An IEC 63 B14 motor has to be fixed to a small oil-filled gearbox, in line with its input shaft. Measured from the gearbox's front face, the motor face lies 15 mm out; it is 90 mm across, with a 60 j6 spigot and four M5 on 75 mm at 45°. The gearbox offers a 37 H7 bore and four M6 threads on 46 mm, at 12, 3, 6 and 9 o'clock. A ball bearing of 37 mm outside ends 5 mm down that bore, and its outer ring pushes outward with up to 760 N. The 20 mm input shaft turns at 1,400 rpm, ends 10.5 mm out and needs a 20 x 30 x 7 mm lip seal. Yearly need: 50,000.

One piece has to centre the motor, back the bearing and hold the seal. It is die cast in aluminium A380 in a plain two-part die, then turned and drilled.

A 5 mm long pilot, 36.96 mm across, fits the gearbox bore and bears on the bearing's outer ring only. A groove of 34.2 mm diameter round it takes a 1.8 mm O-ring, squeezed by about a fifth. The 30 mm seal bore is in line with the pilot and ends at a 27 mm stop.

The M6 heads sit in wells whose floor is 5 mm thick. Heads 6 mm high then end level with the floor of the 4 mm deep motor recess, clear of the spigot. The rim is 6 mm thick, with pockets 1.5 mm deep between ribs and full-height lands round the M5 holes.

CAD program (build123d, mm):

```python
"""Motor flange."""

from build123d import *

END = 40
STOCK = 0.5
WALL = 3
ROOT_R = 0.8
EDGE = 0.5
FRONT_OD = 37
FRONT_W = 9
FRONT_AT = 26
IN_SEAL_OD = 30
SEAL_STOP_D = 27
LEAD_IN, LEAD_IN_R = 0.7, 0.4  # 30 degree mouths of seal bores
M6_CLEAR = 6.6
M5_CLEAR = 5.5
FLANGE_D, FLANGE_H, FLANGE_T, MOTOR_PCD = 90, 15, 6, 75
RECESS_D, RECESS_Z, RECESS_CHAMFER = 60.03, 11, 0.8  # H8 for the motor's 60 j6 spigot
POCKET_IN_R, POCKET_OUT_R, POCKET_DEEP, RIM_GAP = 33, 42.4, 1.5, 9.5
RIB_L, RIB_W, RIB_FROM, RIB_ANGLE = 20, 3, 32.3, 33
LAND_D, EJECTOR_D, EJECTOR_AT = 11.2, 5.6, 8.3
TROUGH_R, TROUGH_Z, SEAL_BOSS_R, SEAL_BOSS_Z = 24, 5, 17, 7.5
TROUGH_RIB = (TROUGH_Z, 8, 3.2), (RECESS_Z - 0.2, 3, 2.2)  # height, length and width at foot and top
MARK_D, MARK_H, MARK_R, MARK_ANGLE = 4.5, 0.6, 19.5, 22
SCREW_PCD, WELL_D = 46, 11.2
PILOT_D, PILOT_L = FRONT_OD - 0.04, END - FRONT_AT - FRONT_W
GLAND_D = 34.2
GLAND_W = 2.5
GLAND_Z = -2.25
UP = (Align.CENTER, Align.CENTER, Align.MIN)


def turned(*outline):
    """An outline of (radius, height) revolved about Z; a third number rounds that corner."""
    with BuildPart() as body:
        with BuildSketch(Plane.XZ) as section:
            Polygon(*[p[:2] for p in outline], align=None)
            for r, z, radius in (p for p in outline if len(p) == 3):
                fillet(section.vertices().sort_by_distance((r, z, 0))[0], radius)
        revolve(axis=Axis.Z)
    return body.part


def drafted(sketch, length, taper, radius=0):
    """A sketch extruded from its plane with draft; `radius` rounds the far end."""
    solids = []
    for face in sketch.sketch_local.faces():
        with BuildPart() as body:
            extrude(face, amount=length)
            draft(body.faces().filter_by(Plane.XY, reverse=True), Plane.XY, taper)
            if radius:
                fillet(body.faces().sort_by(Axis.Z)[-1].edges(), radius)
        solids.append(sketch.workplanes[0] * body.solid())
    return solids


def ring(bore, outside, width, z=0):
    return turned((bore / 2, z), (outside / 2, z), (outside / 2, z + width), (bore / 2, z + width))


def flange_casting():
    """The flange with its stock. Z points to the motor, from the seat on the housing."""
    face, back, floor = FLANGE_H + STOCK, FLANGE_H - FLANGE_T, RECESS_Z + STOCK
    rim, recess, pilot, bore = FLANGE_D / 2 + STOCK, RECESS_D / 2 - STOCK, FRONT_OD / 2 + STOCK, IN_SEAL_OD / 2 - STOCK
    stop = SEAL_STOP_D / 2 - STOCK
    with BuildPart() as casting:
        add(turned((stop - 0.1, -PILOT_L - STOCK), (pilot - 0.1, -PILOT_L - STOCK), (pilot + 0.1, -STOCK, ROOT_R),
                   (TROUGH_R + 1, -STOCK), (TROUGH_R + WALL, RECESS_Z - WALL, 1.5), (recess + 2, RECESS_Z - WALL, 1),
                   (recess + 3, back), (rim + 0.1, back), (rim - 0.1, face), (recess + 0.1, face), (recess - 0.2, floor),
                   (bore + 0.4, floor), (bore - 0.15, STOCK, EDGE), (stop + 0.2, STOCK)))
        # Bosses behind the screw wells
        with Locations((0, 0, -STOCK)), PolarLocations(SCREW_PCD / 2, 4):
            Cone(WELL_D / 2, WELL_D / 2 + WALL, back, align=UP)
        # Trough round the seal boss, with four screw wells
        add(turned((0, SEAL_BOSS_Z + STOCK), (SEAL_BOSS_R, SEAL_BOSS_Z + STOCK), (SEAL_BOSS_R + 0.2, TROUGH_Z, 0.5),
                   (TROUGH_R - 1.2, TROUGH_Z, ROOT_R), (TROUGH_R, floor), (0, floor)), mode=Mode.SUBTRACT)
        with PolarLocations(SCREW_PCD / 2, 4):
            add(turned((0, TROUGH_Z), (WELL_D / 2 - 0.3, TROUGH_Z), (WELL_D / 2, floor), (0, floor)), mode=Mode.SUBTRACT)
        # Four sloping ribs and four ejector marks in it
        with BuildPart(mode=Mode.PRIVATE) as rib:
            for z, length, width in TROUGH_RIB:
                with BuildSketch(Plane.XY.offset(z)):
                    SlotOverall(length, width, align=(Align.MAX, Align.CENTER))
            loft(ruled=True)
        with PolarLocations(TROUGH_R + 2, 4, 45):
            add(rib.part)
        with Locations((0, 0, TROUGH_Z)), PolarLocations(MARK_R, 4, MARK_ANGLE):
            Cylinder(MARK_D / 2, MARK_H, align=UP)
        # Pockets between the ribs, bolt lands and ejector pads of the face
        with BuildSketch(Plane.XY.offset(face).reverse()) as pockets:
            Circle(POCKET_OUT_R)
            Rectangle(FLANGE_D + 6, RIM_GAP)
            Circle(POCKET_IN_R, mode=Mode.SUBTRACT)
            with PolarLocations(RIB_FROM, 4):
                for way in (-1, 1):
                    Rectangle(RIB_L, RIB_W, way * (90 - RIB_ANGLE), (Align.MIN, Align.CENTER), Mode.SUBTRACT)
            with PolarLocations(MOTOR_PCD / 2, 4, 45):
                Circle(LAND_D / 2, mode=Mode.SUBTRACT)
                with PolarLocations(-EJECTOR_AT, 2, 90):
                    Circle(EJECTOR_D / 2, mode=Mode.SUBTRACT)
            fillet(pockets.vertices(), ROOT_R)
        add(drafted(pockets, POCKET_DEEP + STOCK, 5, 0.4), mode=Mode.SUBTRACT)
    return casting.part


rim, recess, pilot, bore, stop = FLANGE_D / 2, RECESS_D / 2, PILOT_D / 2, IN_SEAL_OD / 2, SEAL_STOP_D / 2
with BuildPart() as flange:
    add(flange_casting())
    # Turned faces: pilot, seat, rim, motor face, recess, and seal bore with its stop
    add(turned((stop, 1 - PILOT_L), (bore + 1, -PILOT_L), (pilot - EDGE, -PILOT_L), (pilot, EDGE - PILOT_L), (pilot, 0),
               (rim, 0), (rim, FLANGE_H - 0.3), (rim - 0.3, FLANGE_H), (recess + RECESS_CHAMFER, FLANGE_H),
               (recess, FLANGE_H - RECESS_CHAMFER), (recess, RECESS_Z + EDGE), (recess - EDGE, RECESS_Z),
               (SEAL_BOSS_R + 1, RECESS_Z), (SEAL_BOSS_R + 1, SEAL_BOSS_Z), (bore + LEAD_IN_R, SEAL_BOSS_Z),
               (bore, SEAL_BOSS_Z - LEAD_IN), (bore, 0), (stop, 0)), mode=Mode.INTERSECT)
    add(ring(GLAND_D, FRONT_OD, GLAND_W, GLAND_Z - GLAND_W / 2), mode=Mode.SUBTRACT)
    with PolarLocations(SCREW_PCD / 2, 4):
        Hole(M6_CLEAR / 2)
    with PolarLocations(MOTOR_PCD / 2, 4, 45):
        Hole(M5_CLEAR / 2)

result = flange.part
```
